First gear of a valve drive, on a small motor that gives 12 mN m at 3,000 rpm. The motor's 2.5 mm shaft, with a flat 0.9 mm from its centre, hangs down through a steel plate, and the flat runs from 0.5 to 4.5 mm below the plate; there the part must drive a 42-tooth polyamide wheel of module 0.5, shifted -0.3, whose axis is 13.5 mm away and whose teeth lie 1.5 to 4.5 mm below the plate. It is fitted to the motor first and then has to pass with the shaft through an 8.03 mm bore in the plate, 10,000 times a year and with no gear cutting.

The centre distance of 13.5 mm and the 42-tooth wheel leave 12 teeth of module 0.5 for the pinion. A shift of +0.3 matches the wheel's and keeps so small a gear from being undercut. The tips then measure 7.3 mm across, which passes the 8.03 mm bore with about 0.36 mm a side, so motor and pinion go in as one unit.

The load is small: 12 / 3 = 4 N at the pitch radius, or 4 / (3 × 0.5) = 2.7 MPa before the tooth-form factor. Moulded acetal bears that easily, runs well on polyamide and needs no cutting.

The bore has the shaft's flat, which carries the torque, and is 0.04 mm tighter than the shaft, so the pinion stays on by its press fit. Between bore and tooth roots 1.3 mm of wall remains. The pinion is 4 mm long, covers the wheel's full 3 mm and stays 0.5 mm clear of the plate.

CAD program (CadQuery, mm):

```python
"""Motor pinion, its axis on z and the motor above; the plate's underside is at z = 49.5."""

import math
import cadquery as cq

MOTOR_SHAFT = 2.5
MODULES = (0.5, 0.5, 0.6, 0.8, 1, 1.5)
PINION = 12
SHIFT = 0.3
PINION_Z = (45, 49)


def polar(r, angle, origin=(0, 0)):
    return origin[0] + r * math.cos(math.radians(angle)), origin[1] + r * math.sin(math.radians(angle))


def teeth(plane, module, count, shift, backlash=0.1):
    """A 20 degree involute gear with round roots and a tooth on +x; backlash in modules."""
    alpha, pitch = math.radians(20), module * count / 2
    base, tip, root = pitch * math.cos(alpha), pitch + module * (1 + shift), pitch - module * (1.25 - shift)
    involute = lambda a: math.tan(a) - a
    half = lambda r: math.degrees((math.pi / 2 + 2 * shift * math.tan(alpha) - backlash / 2) / count + involute(alpha) - involute(math.acos(base / r)))
    start, step = max(base, root + 0.3 * module), 360 / count
    middle = (start + tip) / 2
    profile = plane.moveTo(*polar(start, -half(start)))
    for a in (k * step for k in range(count)):
        profile = (
            profile
            .threePointArc(polar(middle, a - half(middle)), polar(tip, a - half(tip)))
            .threePointArc(polar(tip, a), polar(tip, a + half(tip)))
            .threePointArc(polar(middle, a + half(middle)), polar(start, a + half(start)))
            .threePointArc(polar(root, a + step / 2), polar(start, a + step - half(start)))
        )
    return profile.close()


def flatted_shaft(plane, play=0):
    r, flat = (MOTOR_SHAFT + play) / 2, 0.9 + play / 2
    y = math.sqrt(r**2 - flat**2)
    return plane.moveTo(flat, -y).threePointArc((-r, 0), (flat, y)).close()


base_plane = cq.Workplane("XY", origin=(0, 0, PINION_Z[0]))
width = PINION_Z[1] - PINION_Z[0]

bore = flatted_shaft(base_plane, -0.04).extrude(width)  # pressed on; the flat drives it
pinion = (
    teeth(cq.Workplane("XY", origin=(0, 0, PINION_Z[0])), MODULES[0], PINION, SHIFT, 0.2)
    .extrude(width)
    .cut(bore)
)

result = pinion
```
